The cover closes the top of a firefighting drone's round body and keeps rain and hose spray off the electronics on its deck; 50 are needed a year, flame-retardant to V-0, and the shop has no injection moulds. The deck is a plate of 532 mm radius, with a foam seal 4.7 mm thick round its edge, from 2 mm below its top face to 3 mm above. From the deck's centre and top face, six M5 threaded seats stand at 510 mm radius and 11 mm height, at 62, 90 and 132 degrees on each side of the tail, while two antennas 64 mm across rise 90 mm at 245 mm to left and right, and nothing else rises over 80 mm. Each seat's screw has a 14 mm sealing washer under its head.

A closed hood over a metre wide, at 50 a year, suits vacuum forming over one raised tool. The material is PC-ABS V0, but the sheet thins as it is drawn, and a grade is V-0 only down to its rated thickness. The hood has about 1.2 times the area of its plan, so a 2.5 mm sheet would leave 2.1 mm on average, not the 2.5 mm drawn. In the two screw recesses, which have about 2.2 times the area of the slope that they replace, it would leave only 0.9 mm. The sheet must therefore be 4 mm, pushed into the recesses with a plug, which leaves about 3.3 mm and 1.5 mm on average. The recesses' corners may come out a third thinner, at 1 mm, so the grade must be rated V-0 at 1 mm or less, and the thinnest corner of the first hood is measured against its rating. The raised tool shapes the inside, so the fit on seats and seal stays.

The rim is 1,076 mm across outside. Its inner face lies 3.5 mm from the deck's edge and squeezes the 4.7 mm foam by over a quarter. The round wall has 3 degrees of draft, and its edges are rounded so that the sheet draws over them. Facets and creases stiffen the broad skin. The roof reaches 166 mm above the rim, well clear of the antennas.

A flat at 15.5 mm height rests on the six seats. At 90 degrees the sloping skirt would stand too high over the seat, so a drafted recess on each side brings the flat inward. The holes are 6.6 mm for M5 screws, which leaves 0.8 mm each way for the plastic's expansion.

CAD program (FreeCAD, mm):

```python
"""Cover. The origin is the centre of the rim's lower edge, 2 mm below the deck's top face; x points to the tail and z up."""

import math
import FreeCAD as App
import Part
from FreeCAD import Vector

CLEAR = {2.5: 2.9, 3: 3.4, 4: 4.5, 5: 5.5, 6: 6.6, 8: 9}
WALL = 2.5
RIM_R = 538
RIM_H = 15.5
COVER_DRAFT = 3
COVER_REACH = 558
RIDGE_R, CREASE_R, SHOULDER_R = 14, 8, 9
CREASE, SKIRT_SLOPE = [(-524, -128, 50), (10, -424, 128), (450, -290, 64)], 47
RIDGE, SPINE_SLOPE = [(-512, -100, 68), (15, -388, 166), (395, -238, 150), (500, 0, 62)], 62
RECESS, RECESS_Y, RECESS_DRAFT, RECESS_LIP = (32, 120, 12), 484, 4, 10
COVER_SCREW_R, COVER_SCREW_ANGLES = 510, (62, 90, 132)  # on each side: one in the recess, and two on the rim's flat
UP = Vector(0, 0, 1)
DOWN = Vector(0, 0, -1)


def polar(angle, along, across=0):
    c, s = math.cos(math.radians(angle)), math.sin(math.radians(angle))
    return along * c - across * s, along * s + across * c


def block(x, y, z):
    return Part.makeBox(x[1] - x[0], y[1] - y[0], z[1] - z[0], Vector(x[0], y[0], z[0]))


COVER_POINTS = [polar(side * a, COVER_SCREW_R) for side in (-1, 1) for a in COVER_SCREW_ANGLES]


def beyond(origin, normal):
    """A large block that stands on the plane through origin, on the side of its normal."""
    size = 3000
    space = block((-size, size), (-size, size), (0, size))
    space.Placement = App.Placement(origin, App.Rotation(UP, normal))
    return space


def facet(a, b, slope, inset, side):
    """All beyond the plane through the line from a to b that falls outward at slope, on either side of the aircraft."""
    a, along = Vector(*a), Vector(*b) - Vector(*a)
    fall = Vector(along.y, -along.x, 0).normalize() - Vector(0, 0, math.tan(math.radians(slope)))
    normal = fall.cross(along).normalize()
    origin = a - normal * inset
    return beyond(Vector(origin.x, side * origin.y, origin.z), Vector(normal.x, side * normal.y, normal.z))


def roof(a, b, inset):
    normal = Vector(a[2] - b[2], 0, b[0] - a[0]).normalize()
    return beyond(Vector(*a) - normal * inset, normal)


def cover_blank(z0, z1):
    return block((-COVER_REACH, COVER_REACH), (-2 * COVER_REACH, 2 * COVER_REACH), (z0, z1))


def middle(edge):
    """The point halfway along an edge."""
    return edge.valueAt((edge.FirstParameter + edge.LastParameter) / 2)


def inland(edges):
    """Edges that don't lie on the sides of the blank."""
    return [e for e in edges if abs(middle(e).x) < COVER_REACH - 1 and abs(middle(e).y) < 2 * COVER_REACH - 1]


def level(edge, z):
    """Whether an edge lies flat at height z."""
    return all(abs(p.z - z) < 0.01 for p in [middle(edge)] + [v.Point for v in edge.Vertexes])


def distance(point, shape):
    return Part.Vertex(point).distToShape(shape)[0]


def rounded_rectangle(x, y, r, centre):
    corners = [(1, 1, 0), (-1, 1, 90), (-1, -1, 180), (1, -1, 270)]
    arcs = [Part.makeCircle(r, centre + Vector(i * (x / 2 - r), j * (y / 2 - r), 0), UP, angle, angle + 90)
            for i, j, angle in corners]
    edges = []
    for k, arc in enumerate(arcs):
        edges += [Part.makeLine(arcs[k - 1].Vertexes[-1].Point, arc.Vertexes[0].Point), arc]
    return Part.Wire(edges)


def cover_hull(line, slope, inset):
    """Two flanks on each side and a roof, all through the points of line."""
    spans = list(zip(line, line[1:]))
    hull = cover_blank(0, 200)
    for a, b in spans[:2]:
        for side in (1, -1):
            hull = hull.cut(facet(a, b, slope, inset, side))
    for a, b in spans:
        hull = hull.cut(roof(a, b, inset))
    return hull.makeFillet(RIDGE_R - inset, [e for e in inland(hull.Edges) if middle(e).z > 1])


def cover_recess(inset, side):
    """A pocket with rounded corners that widens upward."""
    height = 100
    sections = []
    for z in (0, height):
        grow = inset + z * math.tan(math.radians(RECESS_DRAFT))
        centre = Vector(0, side * (RECESS_Y + RECESS[1] / 2), z - 1)
        sections.append(rounded_rectangle(RECESS[0] + 2 * grow, RECESS[1] + 2 * grow, RECESS[2] + grow, centre))
    return Part.makeLoft(sections, True, True)


def cover_body(inset):
    """Skirt and spine stand on the rim's flat; a drafted round wall bounds all three."""
    spine, lean = cover_hull(RIDGE, SPINE_SLOPE, inset), math.tan(math.radians(COVER_DRAFT))
    body = cover_hull(CREASE, SKIRT_SLOPE, inset)

    recess = Part.makeCompound([cover_recess(inset, side) for side in (-1, 1)])
    body = body.cut(recess)
    lip = [e for e in body.Edges if middle(e).z > 1 and sum(distance(middle(e), f) < 0.01 for f in recess.Faces) == 1]
    body = body.makeFillet(RECESS_LIP - inset, lip)

    body = body.fuse(cover_blank(-20, RIM_H - inset)).removeSplitter()
    body = body.makeFillet(CREASE_R + inset, [e for e in inland(body.Edges) if level(e, RIM_H - inset)])

    # the edges where the spine meets the skirt
    old_edges = Part.makeCompound(body.Edges + spine.Edges)
    body = body.fuse(spine).removeSplitter()
    body = body.makeFillet(CREASE_R + inset, [e for e in inland(body.Edges) if distance(middle(e), old_edges) > 0.001])

    cone = Part.makeCone(RIM_R - inset + 20 * lean, RIM_R - inset - 200 * lean, 220, Vector(0, 0, -20))
    cone.rotate(Vector(0, 0, 0), UP, 45)
    body = body.common(cone)
    wall = max([f for f in body.Faces if isinstance(f.Surface, Part.Cone)], key=lambda f: f.Area)
    return body.makeFillet(SHOULDER_R - inset, [e for e in wall.Edges if e.BoundBox.ZMin > 0])


COVER_HOLES = [Part.makeCylinder(CLEAR[6] / 2, WALL + 2, Vector(x, y, RIM_H), DOWN) for x, y in COVER_POINTS]

cover = cover_body(0).cut(cover_body(WALL))
cover = cover.cut(cover_blank(-40, 0))
for hole in COVER_HOLES:
    cover = cover.cut(hole)

result = cover
Part.show(result)
```
